The right flank of the robot's tower needs a painted skin. Heights z from the floor; x, y from the middle, y forward.

- Outside: oval, half width 228 at z 386, 212 at 720, 172 at 1,060.
- Steel tabs, outer face x 204, holes at y −45 and 100, z 478.
- Uprights, outer face x 165, holes at (y 70, z 950), (−80, 890), (−80, 800). Screws come from inside.
- Doors: edge 143 from the middle, cut at 45 degrees, gap 1.2.
- Head band: takes over above z 918 behind y −20.
- Removable rear panel: lies flush, needs 6 of depth behind a line through (−8, 370), (−22, 805), (−126, 940), its middle corner rounded to a radius of 150, and hooks in at (−54, 438).
- Loudspeaker: needs an opening at (12, 1,030).

People shove it with up to 140 N. 800 a year.

The shell is a large curved surface with seats for three other panels, so I mould it in ABS, 3 mm thick, and paint it. It is drawn sideways; bosses, ribs and openings all point that way.

Five bosses reach inward to the tabs and uprights. They put a shove straight into the frame, and no screw shows outside. Where they meet the curved wall they end inside it.

Behind the given line the skin steps in by 6 mm, to take the rear panel. That flange would be a weak, open edge. A lip runs round it, two ribs cross it at 560 and 770 mm, and another lies inside its foot. They all stand on the flange's inner side, 5 mm high, and leave the recess clear. Standing outward, they would leave the panel 1 mm of the 6 it needs, and it couldn't lie flush. The hook gets a 10 x 30 mm slot in a shallow pocket.

The front edge is cut at 45 degrees for the door. A 22 x 16 mm port lets the sound out.

The part in build123d (millimetres):

```python
"""Right side shell."""

import functools
import math
from build123d import *

FULLNESS = 2.7  # exponent of the oval plan
TOWER = ((386, 228, 262, 262), (550, 222, 258, 258), (720, 212, 250, 250), (890, 196, 238, 233), (1060, 172, 220, 200))
WALL = 3
GAP = 0.8  # between panels
DRAFT = 1
SLOPE = math.tan(math.radians(DRAFT))
TOWER_Z = TOWER[0][0]
TOWER_TOP = TOWER[-1][0]
HEAD_Z = 918
HEAD_SEAM = -20
FLANGE_DEPTH = 6
RIB, RIB_H = 2, 5  # width and height of the lip and ribs behind the flange
FLANGE_FRONT = ((-8, 370), (-22, 805, 150), (-126, 940))  # where the recessed flange begins: y, z, radius
FLANGE_REAR = ((-207, 490, 6), (-120, 490, 38), (-116, 552, 10), (-126, 570, 10), (-128, 766, 10), (-118, 782, 10), (-115, HEAD_Z - GAP))
FLANGE_RIBS = (560, 770)
HOOK_SLOT, HOOK_POCKET = (-54, 438, 10, 30), (-66, 437, (64, 40), 1.5)  # y, z, width, height; y, z, size and depth of the pocket round it
FOOT_RIB = ((-193, 478), -128, 1.4)  # inside the lip of the flange's foot: its corner, where it ends, its least width
SOUND_PORT = (12, 1030, 22, 16)
JAMB = 143  # half width of the door opening
UPRIGHT = 20
UPRIGHT_X = 155
SHELL_TAB_X = 204
SHELL_TAB_Y = (-45, 100)
SHELL_TAB_Z = 478
SHELL_SCREWS = ((70, 950), (-80, 890), (-80, 800))  # through the uprights
X, Y, Z = Vector(1, 0, 0), Vector(0, 1, 0), Vector(0, 0, 1)


def outline(corners):
    """A face from corners (u, v) or (u, v, radius)."""
    runs = []
    for k, corner in enumerate(corners):
        here, before, after = (Vector(*corners[(k + d) % len(corners)][:2]) for d in (0, -1, 1))
        if len(corner) < 3:
            runs.append((here,))
            continue
        a, b = (before - here).normalized(), (after - here).normalized()
        half = math.acos(a.dot(b)) / 2
        leg = corner[2] / math.tan(half)
        runs.append((here + a * leg, here + (a + b).normalized() * corner[2] * (1 / math.sin(half) - 1), here + b * leg))
    edges = []
    for run, after in zip(runs, runs[1:] + runs[:1]):
        if len(run) == 3:
            edges.append(Edge.make_three_point_arc(*run))
        if (run[-1] - after[0]).length > 1e-6:
            edges.append(Edge.make_line(run[-1], after[0]))
    face = Face(Wire(edges))
    return face if face.normal_at().Z > 0 else -face


def grown(face, by):
    """An outline moved outward all round; inward if by is negative."""
    if not by:
        return face
    face = Face(face.outer_wire().offset_2d(by, kind=Kind.INTERSECTION))
    return face if face.normal_at().Z > 0 else -face


def prism(face, axis, start, end):
    """An outline drawn out along an axis; its coordinates are (y, z) along X, (x, z) along Y, (x, y) along Z."""
    plane = {"X": Plane.YZ, "Y": Plane.XZ, "Z": Plane.XY}[axis]
    way = {"X": X, "Y": Y, "Z": Z}[axis]
    return Solid.extrude(Pos(way * start) * (plane * face), way * (end - start))


def block(xs, ys, zs):
    return Solid.make_box(abs(xs[1] - xs[0]), abs(ys[1] - ys[0]), abs(zs[1] - zs[0]), Plane((min(xs), min(ys), min(zs))))


def facing(at, way):
    """A plane at a point, square to a direction, with its x axis level."""
    way = Vector(way).normalized()
    return Plane(tuple(at), x_dir=X if abs(way.Z) > 0.99 else Z.cross(way), z_dir=way)


def well(at, way, size, length, inset=0.0, r=None, draft=2, edge=0):
    """A pocket that widens from its floor at a point; edge is the radius round that floor. With inset, the same pocket seen from that deep in its wall."""
    w, h = (s + 2 * inset for s in size)
    with BuildPart() as pocket:
        with BuildSketch(facing(at, way).offset(-inset)):
            if r is not None:
                RectangleRounded(w, h, max(r + inset, 0.5))
            elif w == h:
                Circle(w / 2)
            else:
                SlotOverall(max(w, h), min(w, h), rotation=90 * (h > w))
        extrude(amount=length + inset, taper=-draft)
        if edge:
            fillet(pocket.faces().sort_by(Axis(at, way))[0].edges(), edge + inset)
    return pocket.part


def sizes_at(rows, z):
    """Half width, rear and front depth at a height, on the smooth curve through the rows."""
    weights = [math.prod((z - o[0]) / (r[0] - o[0]) for o in rows if o is not r) for r in rows]
    return [sum(w * r[k] for w, r in zip(weights, rows)) for k in (1, 2, 3)]


def oval_points(rows, z, inset, count):
    a, rear, front = (s - inset for s in sizes_at(rows, z))
    points = []
    for k in range(count):
        c, s = math.sin(2 * k * math.pi / count), math.cos(2 * k * math.pi / count)
        r = (abs(c) ** FULLNESS + abs(s) ** FULLNESS) ** (-1 / FULLNESS)
        points.append(Vector(-a * r * c, (front if s > 0 else rear) * r * s, z))
    return points + points[:1]


def oval(rows, z, inset=0.0):
    """The plan of a skin at a height, as its left and right half."""
    points = oval_points(rows, z, inset, 32)
    halves = ((points[:17], -1), (points[16:], 1))
    speed = (points[1] - points[0]).length
    return Wire([Edge.make_spline(p, [X * (s * speed), X * (-s * speed)], parameters=list(range(17)), scale=False) for p, s in halves])


@functools.cache
def skin(rows, inset=0.0, top=None, edge=0.0):
    """The solid inside a skin. It runs past both ends, or closes at top with a rounded edge."""
    low, high = rows[0][0] - 8, top or rows[-1][0] + 8
    body = Solid.make_loft([oval(rows, low + (high - low) * k / (len(rows) - 1), inset) for k in range(len(rows))])
    return body.fillet(edge, body.faces().sort_by(Axis.Z)[-1].edges()) if edge else body


def skin_y(rows, x, z, inset=0.0, side=1):
    """Where the skin lies in front of (side 1) or behind (side -1) a point."""
    a, rear, front = (s - inset for s in sizes_at(rows, z))
    return side * (front if side > 0 else rear) * (1 - (abs(x) / a) ** FULLNESS) ** (1 / FULLNESS)


def skin_x(rows, y, z, inset=0.0):
    a, rear, front = (s - inset for s in sizes_at(rows, z))
    return a * (1 - (abs(y) / (front if y > 0 else rear)) ** FULLNESS) ** (1 / FULLNESS)


def add_bosses(bosses, screw, within=None, hollow=None):
    """Screw bosses (tip, way, length to the wall), cored down to the wall and ending inside it. On a steep wall the core follows the face of hollow."""
    for tip, way, length in bosses:
        reach = length + (12 if hollow else 6 if within else 1)
        boss = Solid.make_cone(screw, screw + reach * SLOPE, reach, facing(tip, way))
        add(boss.intersect(within).solids()[0] if within else boss)
        mouth, depth = 0.84 * screw / 2, reach if hollow else length
        core = Solid.make_cone(mouth, mouth - 0.55 * SLOPE * depth, depth - 0.3, facing(tip, way))
        add(core.intersect(hollow).solids()[0] if hollow else core, mode=Mode.SUBTRACT)


def doorway(grow=0.0):
    """All that lies on the doors' side of the right-hand jamb, which is cut at 45 degrees."""
    heights = [TOWER_Z - 40 + k * (TOWER_TOP - TOWER_Z + 60) / 6 for k in range(7)]
    line = [Vector((JAMB - skin_y(TOWER, JAMB, z)) / math.sqrt(2) + grow, z) for z in heights]
    corners = [line[-1], Vector(-500, heights[-1]), Vector(-500, heights[0]), line[0]]
    face = Face(Wire([Edge.make_spline(line), *[Edge.make_line(a, b) for a, b in zip(corners, corners[1:])]]))
    plane = Plane((0, 0, 0), x_dir=(1, -1, 0), z_dir=(-1, -1, 0)).offset(-450)
    return Solid.extrude(plane * face, plane.z_dir * 900)


def flange_zone(inset=0.0):
    """Where the side shell is recessed to take the rear panel."""
    face = grown(outline([*FLANGE_FRONT, (-290, FLANGE_FRONT[-1][1]), (-290, FLANGE_FRONT[0][1])]), inset)
    lean = Vector(1, 0.1, 0)
    return Solid.extrude(Pos(X * 210 - lean * 120) * (Plane.YZ * face), lean * 160)


@functools.cache
def side_shell_form(inset):
    with BuildPart() as form:
        add(skin(TOWER, inset))
        add(flange_zone(inset).cut(skin(TOWER, inset + FLANGE_DEPTH)), mode=Mode.SUBTRACT)
        y, z, size, depth = HOOK_POCKET
        add(well((205, y, z), X, size, 30, inset, r=4).cut(skin(TOWER, inset + FLANGE_DEPTH + depth)), mode=Mode.SUBTRACT)
    return form.part


def side_view():
    """The side shell's edges, seen along x."""
    seam = HEAD_SEAM + GAP / 2
    return outline([(300, TOWER_Z - 3), (10, TOWER_Z - 3), (0, TOWER_Z + 0.7), (FLANGE_REAR[0][0], TOWER_Z + 0.7, 6), *FLANGE_REAR, (seam, HEAD_Z - GAP),
            (seam, TOWER_TOP - 0.6), (300, TOWER_TOP - 0.6)])


def drafted(face, way):
    """An outline drawn outward through the side shell, narrowing (1) or widening (-1) by a light draft."""
    return Solid.extrude_taper(Plane.YZ.offset(120) * face, X * 120, 0.6 * way)


@functools.cache
def make_right_side_shell():
    face = UPRIGHT_X + UPRIGHT / 2
    with BuildPart() as shell:
        add(side_shell_form(0.0))
        add(side_shell_form(WALL), mode=Mode.SUBTRACT)
        with BuildPart(mode=Mode.PRIVATE) as ribs:  # behind the flange, clear of the rear panel: a lip round it, two ribs across it, and one inside its foot
            add(block((100, 260), (-230, -2), (TOWER_Z - 4, HEAD_Z + 4)))
            add(drafted(grown(side_view(), 0.9 - RIB), 1), mode=Mode.SUBTRACT)
            for z in FLANGE_RIBS:  # thinner at the tip, for the draft
                add(prism(outline([(170, z - RIB / 3), (240, z - 0.7 * RIB), (240, z + 0.7 * RIB), (170, z + RIB / 3)]), "Y", -150, 10))
            (y, z), end, w = FOOT_RIB
            rib = outline([(y - w, TOWER_Z - 2), (y, TOWER_Z - 2), (y, z - w, 3), (end, z - w), (end, z), (y - w, z, 3 + w)])
            extrude(Plane.YZ.offset(150) * rib, 60, X, taper=-0.6)
            add(flange_zone(), mode=Mode.INTERSECT)
            add(skin(TOWER, FLANGE_DEPTH + 1), mode=Mode.INTERSECT)  # their roots lie inside the flange's wall
            add(skin(TOWER, FLANGE_DEPTH + WALL + RIB_H), mode=Mode.SUBTRACT)
        add(ribs.part)
        add(drafted(grown(side_view(), 0.9), 1), mode=Mode.INTERSECT)
        split(bisect_by=Plane.XY.offset(TOWER_Z))
        add(doorway(GAP / 2), mode=Mode.SUBTRACT)
        for y, z, w, h in (HOOK_SLOT, SOUND_PORT):
            add(well((160, y, z), X, (w, h), 80, r=3, draft=0), mode=Mode.SUBTRACT)
        seats = [(SHELL_TAB_X, y, SHELL_TAB_Z) for y in SHELL_TAB_Y] + [(face, y, z) for y, z in SHELL_SCREWS]
        recess = lambda y, z: FLANGE_DEPTH * (y < 0 and z < 850)
        add_bosses([((x, y, z), X, skin_x(TOWER, y, z, WALL + recess(y, z)) - x - 0.5) for x, y, z in seats], 4.2, side_shell_form(WALL / 2))
    return shell.part


result = make_right_side_shell()
```
